Six level arms, 60° apart, are carried round a vertical axis by this part, which also houses their servos; one a year. Heights count from the top of the shaft's flange, which is 32 mm across, with a 15.96 mm pilot, 3 mm high, and six M3 threads on a 24 mm circle. Each arm's axis lies at 16 mm, and its flat root is 32 mm wide, reaches from 4 to 39 mm and has two M3 screws, 11.5 mm to either side at a height of 21. A servo 12.4 mm wide, with ears from 5 to 38 mm high, is fixed to each root and reaches 18.5 mm inward. A round board of 33 mm sits in the middle, and a cover closes the top. In a jam, 2.9 N m acts on one arm, 165 mm out; a fixed housing, 89 mm across with a 36 mm opening round the flange, lies 2 mm below the flange's top.

The board and two opposite servos set the size: 33 + 2 × 18.5 = 70 mm. I make the flats 72 mm apart, which leaves 1 mm at each side of the board.

The part starts as a cup turned from 6061, with a 4 mm floor, a 58 mm bore and a 16 mm hole for the pilot. Six flats are then milled, each about 35 mm wide for the 32 mm roots. Six slots, 13 mm wide and open at the top, let the servos slide in from outside with their arms.

In a jam the push is 2.9 / 0.165 = 18 N, with a lever of 129 mm to the flat. Over screws 23 mm apart that pulls about 100 N on one M3 thread, which has some 9 mm of wall there.

The floor spreads to 88 mm and shields the opening of the housing below. Three M3 threads in the rim hold the cover, and the part is anodised.

The part in build123d (millimetres):

```python
"""Hub."""

import math
from build123d import *

CLEAR = {3: 3.4, 4: 4.5, 5: 5.5, 6: 6.6, 8: 8.4}  # ISO 273 clearance holes
HUB_D = 88
HUB_FLOOR = 4
HUB_H = 39
HUB_FLATS = 72
HUB_CORNERS = 80
HUB_BORE = 58
HUB_PILOT = 16
HUB_PCD = 24
HUB_SLOT = 13
CAP_PCD = 69
FORKS = 6
ARM_H = 16
ARM_SCREWS = ((-11.5, 5), (11.5, 5))
ON_BASE = (Align.CENTER, Align.CENTER, Align.MIN)


def boss(d, z0, z1, at=((0, 0),), mode=Mode.ADD):
    with Locations(*[(x, y, z0) for x, y in at]):
        Cylinder(d / 2, z1 - z0, align=ON_BASE, mode=mode)


def bore(d, z0, z1, at=((0, 0),)):
    boss(d, z0, z1, at, Mode.SUBTRACT)


def side_hole(d, depth, start, into):
    with Locations(Plane(start, z_dir=into)):
        Cylinder(d / 2, depth, align=ON_BASE, mode=Mode.SUBTRACT)


def polar(r, angle):
    return r * math.cos(math.radians(angle)), r * math.sin(math.radians(angle))


def circle_of(pcd, count, start=0):
    return [polar(pcd / 2, start + 360 * k / count) for k in range(count)]


def arm_seats():
    """The hub's flats: z outward along the arm, y up, x level along the flat, anticlockwise seen from above."""
    return [Plane((*polar(HUB_FLATS / 2, a), ARM_H), x_dir=polar(1, a + 90), z_dir=polar(1, a)) for a in range(0, 360, 360 // FORKS)]


with BuildPart() as part:
    boss(HUB_D, 0, HUB_FLOOR)
    with BuildSketch(Plane.XY.offset(HUB_FLOOR)):
        RegularPolygon(HUB_FLATS / 2, FORKS, major_radius=False, rotation=30)
        Circle(HUB_CORNERS / 2, mode=Mode.INTERSECT)
        Circle(HUB_BORE / 2, mode=Mode.SUBTRACT)
        with PolarLocations(HUB_BORE / 2, FORKS):
            Rectangle(20, HUB_SLOT, mode=Mode.SUBTRACT)  # each slot takes a servo
    extrude(amount=HUB_H - HUB_FLOOR)
    bore(HUB_PILOT, 0, HUB_FLOOR)
    bore(CLEAR[3], 0, HUB_FLOOR, circle_of(HUB_PCD, 6))
    bore(3, HUB_H - 8, HUB_H, circle_of(CAP_PCD, 3, 30))  # M3
    bore(2.5, HUB_H - 10, HUB_H, circle_of(CAP_PCD, 3, 30))
    for seat in arm_seats():
        for x, y in ARM_SCREWS:
            side_hole(3, 11, seat.from_local_coords((x, y)), -seat.z_dir)  # M3

result = part.part
```
